An eccentric on a toy's leg shaft wags the tail through this link, once a second, and a child may hold or turn the tail meanwhile without more than about 3 N reaching the drive. From the shaft's axis, 11 mm right of the toy's centre plane, the eccentric is 13 mm across with 3 mm of throw; two 5 mm guide posts stand 20 mm up, 6 forward and 26 back, and the tail's fork, open 3.45 mm between round tines that also tilt as the tail turns, lies 111 mm back and 30 up in mid stroke. Beside the guide posts there is room across from 9.75 to 13.85 mm right of the centre plane, where the head's link moves; the yearly need is 100,000.

The link has to be stiff along its length and soft at its end, so I mould both in one piece of PA6, which bends repeatedly without cracking.

A bar 10 mm high and 2.3 mm thick slides on the two posts in slots 5.25 mm wide. Its fork, open below, straddles the eccentric with 0.24 mm of play and takes only the fore-and-aft part of its motion. Two rails, 1.5 mm high, stiffen the long bar against buckling and run 0.15 mm from the head's link, so they also keep the two apart.

At the tail end the bar turns down into a U-shaped bow, 2.6 mm wide and 3.8 mm thick, which carries an upright 3.2 mm pin. While the nylon is dry, at about 3000 MPa, the bow gives about 0.7 N/mm by estimate, so 6 mm of forced movement costs 4.2 N, which is 1.2 N too much. Before the link is made, the bow must be narrowed from 2.6 to 2.3 mm: that gives about 0.48 N/mm, and 2.9 N. Nylon softens as it takes up moisture, so that rate is to be tested. The pin is round, so the fork can tilt on it.

CAD program (CadQuery, mm):

```python
"""Tail slider. Two rails stiffen it, and keep the head's slider at its distance.

x runs back and y up, with the shaft's axis at x = 113, y = 60; z runs to the toy's left from the middle of the bar's thickness,
11.05 right of the centre plane. The link is drawn 2.3 forward of mid stroke.
"""

import math
import cadquery as cq

PLAY = 0.25  # between mouldings that move or are laid together
SHOULDER = (113, 79)
POST_D = 5  # of the guide posts
LEVER = 19
CRANK = (SHOULDER[0], SHOULDER[1] - LEVER)
GUIDES = [(107, 80), (139, 80)]
SLIDER_T = 2.3
RAIL_H = 1.5
FORK_PIN = 3.2
TAIL_Y = 224
TAIL_FORK_Z = 90
TAIL_THROW = 3
TAIL_CAM = 6.5
TAIL_PHASE = 50
TAIL_STROKE = -TAIL_THROW * math.sin(math.radians(TAIL_PHASE))
TAIL_BOW = dict(span=10, foot=59, width=2.6)


def oblong(x0, x1, y0, y1, radius):
    """A plate of the slider's thickness with round corners."""
    return (
        cq.Workplane("XY")
        .center((x0 + x1) / 2, (y0 + y1) / 2)
        .rect(x1 - x0, y1 - y0)
        .extrude(SLIDER_T / 2, both=True)
        .edges("|Z")
        .fillet(radius)
    )


def upright(d, x, y0, y1, z=0.0):
    """A cylinder that stands upright, along y."""
    return cq.Workplane("XZ", origin=(x, y0, z)).circle(d / 2).extrude(y0 - y1)


def slider(cam_r, stroke, throw, end):
    """A bar on the two posts, with a fork round its cam."""
    (front, y), cam_x = GUIDES[0], CRANK[0] + stroke
    slots = (
        cq.Workplane("XY")
        .pushPoints([(x + stroke, y) for x, _ in GUIDES])
        .slot2D(2 * (throw + 0.2) + POST_D + PLAY, POST_D + PLAY)
        .extrude(SLIDER_T, both=True)
    )
    return (
        oblong(min(front + stroke - throw - 5, cam_x - cam_r - 4), end, y - 5, y + 5, 1.5)
        .union(oblong(cam_x - cam_r - 4, cam_x + cam_r + 4, CRANK[1] - throw - 2.5, y, 1.5))
        .cut(oblong(cam_x - cam_r - 0.12, cam_x + cam_r + 0.12, 40, CRANK[1] + throw + cam_r + 1, 3))
        .cut(slots)
    )


(span, foot, width), y, pin = TAIL_BOW.values(), GUIDES[0][1], TAIL_Y + TAIL_STROKE
rail_start, rail_end = GUIDES[0][0] + TAIL_STROKE - 7, pin - span

rails = (
    cq.Workplane("XY", origin=(0, 0, SLIDER_T / 2))
    .pushPoints([((rail_start + rail_end) / 2, y + side * 4) for side in (1, -1)])
    .rect(rail_end - rail_start, 1.4)
    .extrude(-SLIDER_T - RAIL_H)
)

# A strip along a path with round corners
bend, half = span / 2 - 0.2, width / 2
bow = (
    cq.Workplane("XY", origin=(0, 0, SLIDER_T / 2))
    .moveTo(rail_end - half, y + 4.7)
    .lineTo(rail_end - half, foot + bend)
    .tangentArcPoint((rail_end + bend, foot - half), relative=False)
    .lineTo(pin - bend, foot - half)
    .tangentArcPoint((pin + half, foot + bend), relative=False)
    .lineTo(pin + half, y + 6)
    .lineTo(pin - half, y + 6)
    .lineTo(pin - half, foot + bend)
    .tangentArcPoint((pin - bend, foot + half), relative=False)
    .lineTo(rail_end + bend, foot + half)
    .tangentArcPoint((rail_end + half, foot + bend), relative=False)
    .lineTo(rail_end + half, y + 4.7)
    .close()
    .extrude(-SLIDER_T - RAIL_H)
)

result = (
    slider(TAIL_CAM, TAIL_STROKE, TAIL_THROW, pin - span + width / 2 + 0.4)
    .union(rails)
    .union(bow)
    .union(upright(FORK_PIN, pin, y + 3, TAIL_FORK_Z + 3.5))
)
```
